In a motor's holding brake, a spinning disc is squeezed against a fixed counter-face. Design that counter-face.

The disc's rubbing ring is 76 mm inside and 92 mm outside. It presses with 720 N and puts up to 12 Nm into this part. A 63 mm boss on the disc reaches 4 mm past the rubbing plane and must turn freely at 4,000 r/min.

Three 7 mm posts end in the rubbing plane, on radius 50 at 0°, 120° and 240°. Each takes an M4 screw from the far side. With the brake open the disc has only 0.2 mm of gap, so the face must be true. The surrounding housing has a 119 mm bore, and at 90° some cables pass at radius 51 and beyond. The air inside is dry but warm. One per motor, 4,000 motors a year.

The part is flat with a simple outline, so it is laser-cut from mild steel plate, which needs no press tool at this volume. Both faces are then ground, because a gap of 0.2 mm leaves no room for a bowed plate.

The ring is 96 mm outside and 74 mm inside. It covers the rubbing ring with a small margin and clears the boss by 5.5 mm all round. Three lobes, 18 mm wide, reach out to radius 56 for the posts. Between them the edge stays at radius 48, so the cables at 90° pass outside it.

Thickness is 3.6 mm. Each third of the ring carries 240 N over an 88 mm arc. Taken as a built-in beam it bends with 240 x 88 / 12 = 1,760 Nmm, or about 75 MPa, torsion aside. The 4.5 mm holes clear the M4 screws, whose clamping on the posts passes the torque on.

The part in build123d (millimetres):

```python
"""Brake plate."""

from math import cos, radians, sin
from build123d import *

CLEAR = {3: 3.4, 4: 4.5, 5: 5.5}
DISC_D = 92
LINING_ID = 76
BRAKE_PLATE_T = 3.6
BRAKE_SCREW_R = 50
SPACER_ANGLE = 0


def polar(r, angle):
    return r * cos(radians(angle)), r * sin(radians(angle))


def circle_of(r, count, first=0):
    return [polar(r, first + 360 * k / count) for k in range(count)]


SPACERS = circle_of(BRAKE_SCREW_R, 3, SPACER_ANGLE)


def brake_plate_outline():
    with BuildSketch() as s:
        Circle(DISC_D / 2 + 2)
        with PolarLocations(BRAKE_SCREW_R - 6, 3, SPACER_ANGLE):
            RectangleRounded(24, 18, 4)
        Circle(LINING_ID / 2 - 1, mode=Mode.SUBTRACT)
    return s.sketch


with BuildPart() as p:
    extrude(brake_plate_outline(), BRAKE_PLATE_T, dir=(0, 0, 1))
    with Locations(*SPACERS):
        Hole(CLEAR[4] / 2)

result = p.part
```
